On our welding robot the wire spool's case hangs on a flat steel post, and the elbow motor swings past behind it. Distances count outward from the robot's middle plane. The post's outer face is at 109 mm and the motor's end sweeps past at 122 mm. The motor's cables swing with it and bow out to about 133 mm; the case must not touch them. The case's back must clear the motor by at least 15 mm.

Design what goes between post and case. The post ends in a round of 34 mm radius. Three M8 screws on a 30 mm circle about its centre run from behind the post into the spool's spindle. Case, spindle and full spool weigh 16.3 kg, with their centre about 61 mm outside the case's back. The number is 300 a year.

The case's back has to lie at 122 + 15 = 137 mm or beyond, which is 28 mm off the post. A length of 30 mm puts it at 139 mm and clears the motor by 17 mm and its cables by about 6 mm.

The spool's weight tries to tip the joint: 16.3 × 9.81 × 0.091 = 14.6 N m at the post's face. Three separate sleeves would stand on small feet close to the centre. One solid disc of 68 mm, the full width of the post's round end, gives the screws a broad face to pull against.

In 6061 aluminium it weighs about 0.28 kg. It is turned from bar, then drilled with three 9 mm holes on the 30 mm circle. Tumbling breaks the edges, and the metal stays bare.

The part in build123d (millimetres):

```python
"""Spool spacer. z = 0 is the post's outer face, 109 mm from the robot's middle plane; z points outward, to the case."""

import math
from typing import NamedTuple
from build123d import *

LEAD_IN = 0.4
PITCH = {3: 0.5, 4: 0.7, 5: 0.8, 6: 1, 8: 1.25, 10: 1.5, 12: 1.75, 14: 2}
CLEAR = {3: 3.4, 4: 4.5, 5: 5.5, 6: 6.6, 8: 9, 10: 11, 12: 13.5, 14: 15.5, 16: 18}
FACING = {"+Z": ((1, 0, 0), (0, 0, 1)), "-Z": ((1, 0, 0), (0, 0, -1)), "-Y": ((1, 0, 0), (0, -1, 0)),
          "+Y": ((1, 0, 0), (0, 1, 0)), "+X": ((0, 1, 0), (1, 0, 0)), "-X": ((0, -1, 0), (-1, 0, 0))}


def facing(way, x=0, y=0, z=0):
    return Plane((x, y, z), *FACING[way])


def polar(radius, angle, centre=(0, 0)):
    return centre[0] + radius * math.cos(math.radians(angle)), centre[1] + radius * math.sin(math.radians(angle))


def circle_of(diameter, count, start=0):
    return [polar(diameter / 2, start + 360 * k / count) for k in range(count)]


def revolved(profile, plane=Plane.XY):
    """Points (radius, height) or (radius, height, fillet) turned about a plane's normal."""
    with BuildPart() as solid:
        with BuildSketch(Plane.XZ) as half:
            with BuildLine():
                Polyline([p[:2] for p in profile], close=True)
            make_face()
            for point in profile:
                if len(point) == 3:
                    fillet(half.vertices().sort_by_distance((*point[:2], 0))[0], point[2])
        revolve(axis=Axis.Z)
    return plane.location * solid.part


def stepped(steps, bore=False):
    """The chamfered profile (radius, height) of steps (diameter, from, to) that follow one another upward. A step may end in a cone (depth, length)."""
    way, points = -1 if bore else 1, []
    for k, (d, low, high, *cone) in enumerate(steps):
        proud = [not 0 <= j < len(steps) or way * (d - steps[j][0]) > 3 * LEAD_IN for j in (k - 1, k + 1)]
        deep, long = cone[0] if cone else (LEAD_IN, LEAD_IN)
        points += [(d / 2 - way * LEAD_IN, low), (d / 2, low + LEAD_IN)] if proud[0] else [(d / 2, low)]
        points += [(d / 2, high - long), (d / 2 - way * deep, high)] if proud[1] else [(d / 2, high)]
    return points


def turned(outside, inside=()):
    hollow = stepped(inside, bore=True) if inside else [(0, outside[0][1]), (0, outside[-1][2])]
    return revolved(stepped(outside) + hollow[::-1])


class Holes(NamedTuple):
    """Drilled holes below the plane; tapped if thread gives a depth. seat: diameter and height of a spot face or counterbore above the plane."""
    name: str
    plane: Plane
    points: list
    d: float
    depth: float
    thread: float = 0
    seat: tuple = ()
    fine: float = 0
    point: float = 140
    reamed: bool = False

    @property
    def pitch(self):
        return self.fine or PITCH[self.d]

    @property
    def drill(self):
        return round(self.d - self.pitch + 0.01, 1) if self.thread else self.d

    def places(self, lift=0):
        return [self.plane.location * Pos(*p, lift) for p in self.points]

    def cut(self):
        r = self.drill / 2
        profile = [(0, -self.depth - r / math.tan(math.radians(self.point / 2))), (r, -self.depth)]
        profile += [(r, -self.thread), (self.d / 2, -self.thread), (self.d / 2, 0)] if self.thread else [(r, 0)]
        profile += [(self.seat[0] / 2, 0), (self.seat[0] / 2, self.seat[1]), (0, self.seat[1])] if self.seat else [(0, 0)]
        hole = revolved(profile)
        with Locations(self.places()):
            add(hole, mode=Mode.SUBTRACT)


def machine(cuts):
    """Takes the listed faces, bores and holes out of the part that is being built."""
    for feature in cuts:
        feature.cut()


SPOOL_AT = (-108, -276)  # spindle from the post's seat
SPOOL_STAND_OFF = 30  # keeps the case clear of the elbow motor and its cables
POST = [(*SPOOL_AT, 34), (-48, -170, 30), (2, -50, -20), (34, -16, 14), (34, 16, 14), (-46, 16, 14), (-90, -165, -30)]
SPINDLE_SCREWS = circle_of(30, 3, 90)
SPOOL_SPACER = ([(2 * POST[0][2], 0, SPOOL_STAND_OFF)], [])
SPOOL_SPACER_HOLES = Holes("spindle screws", facing("+Z", z=SPOOL_STAND_OFF), SPINDLE_SCREWS, CLEAR[8], SPOOL_STAND_OFF + 1)
steps = SPOOL_SPACER
cuts = [SPOOL_SPACER_HOLES]

with BuildPart() as piece:
    add(turned(*steps))
    machine(cuts)

result = piece.part
```
